- Lies in a steel hook and keeps a live coating bar electrically apart from the hoist.
- The hook is a right-angled vee, open upward, 84 mm long. Both faces lie 20 mm from the axis of the seated lug and rise 47 mm beyond the point nearest to it. The corner between them has an 11 mm radius. A steel plate closes one end of the vee, 15 mm beyond the end of the seated lug.
- The bar hangs in it by a round steel lug, 30 mm in diameter and level. The lug touches over 69 mm of length.
- Load: 1.2 kN straight down, set down and picked up many times a day.
- The lug may arrive up to 5 mm off centre and must slide into place.
- No metal path from lug to hook is allowed, fixings included.
- Wet with paint and rinse water. 80 a year.

Between the lug's 15 mm radius and the hook's faces there is 5 mm, so 5 mm polypropylene sheet fills the space. It insulates, takes up hardly any water and lets the lug slide to the centre.

The sheet is laser-cut and bent hot over a form into the same vee, 84 mm long. The inside radius is 6 mm, so the lug rests on the two flats and not in the bend. The wings run 47 mm past the contact lines and open the mouth to 88 mm, far more than 5 mm of error needs.

Each face takes 1,200 × 0.707 = 850 N, or 12 N for each millimetre of lug. The peak contact pressure is about 20 MPa, so the liner will take a slight groove and counts as a wearing part.

One countersunk hole in each wing, 28 mm past the contact line, takes a plastic M6 screw. The head sits flush with the surface and clear of the lug.

The liner itself is open at both ends, so a bar that slid 15 mm endwise would touch the hook's steel end plate. A separate end piece of 5 mm polypropylene is therefore welded into the liner at that end, and stops the lug after 10 mm. The liner must not go into service without it.

CAD program (FreeCAD, mm):

```python
"""Hook liner. Insulates the hoist from the coating current in the flight bar."""

import math
import FreeCAD as App
import Part
from FreeCAD import Vector

SIDES = (-1, 1)
CLEAR = {3: 3.2, 4: 4.5, 5: 5.5, 6: 6.6, 8: 9, 10: 11, 12: 13.5, 14: 15.5, 18: 18.5, 22: 22.5}  # clearance holes
COUNTERSINK = 13.5
HOOK_LENGTH = 84
HOOK_WING = 47
LINER_T = 5
LINER_R = 6
LINER_SCREW_AT = 28
LUG_D = 30


def on_wing(side, depth, along):
    """(y, z) of a point on a hook's wing, measured from the lug's axis."""
    return side * (depth + along) / math.sqrt(2), (along - depth) / math.sqrt(2)


def vee(depth, t, radius):
    """Section of a vee whose outer faces lie that deep under the lug's axis."""
    bend = depth - t - radius  # depth of the bend's centre under both wings
    centre = Vector(0, *on_wing(1, bend, -bend))
    outer = [Vector(0, *on_wing(s, depth, a)) for s, a in ((-1, HOOK_WING), (-1, -bend), (1, -bend), (1, HOOK_WING))]
    inner = [Vector(0, *on_wing(s, depth - t, a)) for s, a in ((1, HOOK_WING), (1, -bend), (-1, -bend), (-1, HOOK_WING))]
    edges = [
        Part.LineSegment(outer[0], outer[1]),
        Part.Arc(outer[1], centre - Vector(0, 0, radius + t), outer[2]),
        Part.LineSegment(outer[2], outer[3]),
        Part.LineSegment(outer[3], inner[0]),
        Part.LineSegment(inner[0], inner[1]),
        Part.Arc(inner[1], centre - Vector(0, 0, radius), inner[2]),
        Part.LineSegment(inner[2], inner[3]),
        Part.LineSegment(inner[3], outer[0]),
    ]
    return Part.Face(Part.Wire([e.toShape() for e in edges]))


liner = vee(LUG_D / 2 + LINER_T, LINER_T, LINER_R).extrude(Vector(-HOOK_LENGTH, 0, 0))
for s in SIDES:
    place = Vector(-HOOK_LENGTH / 2, *on_wing(s, LUG_D / 2, LINER_SCREW_AT))
    down = Vector(0, s, -1)
    liner = liner.cut(Part.makeCylinder(CLEAR[6] / 2, 2 * LINER_T, place, down))
    # 90 degree countersink, as deep as its radius
    liner = liner.cut(Part.makeCone(COUNTERSINK / 2, 0, COUNTERSINK / 2, place, down))

result = liner
Part.show(result)
```
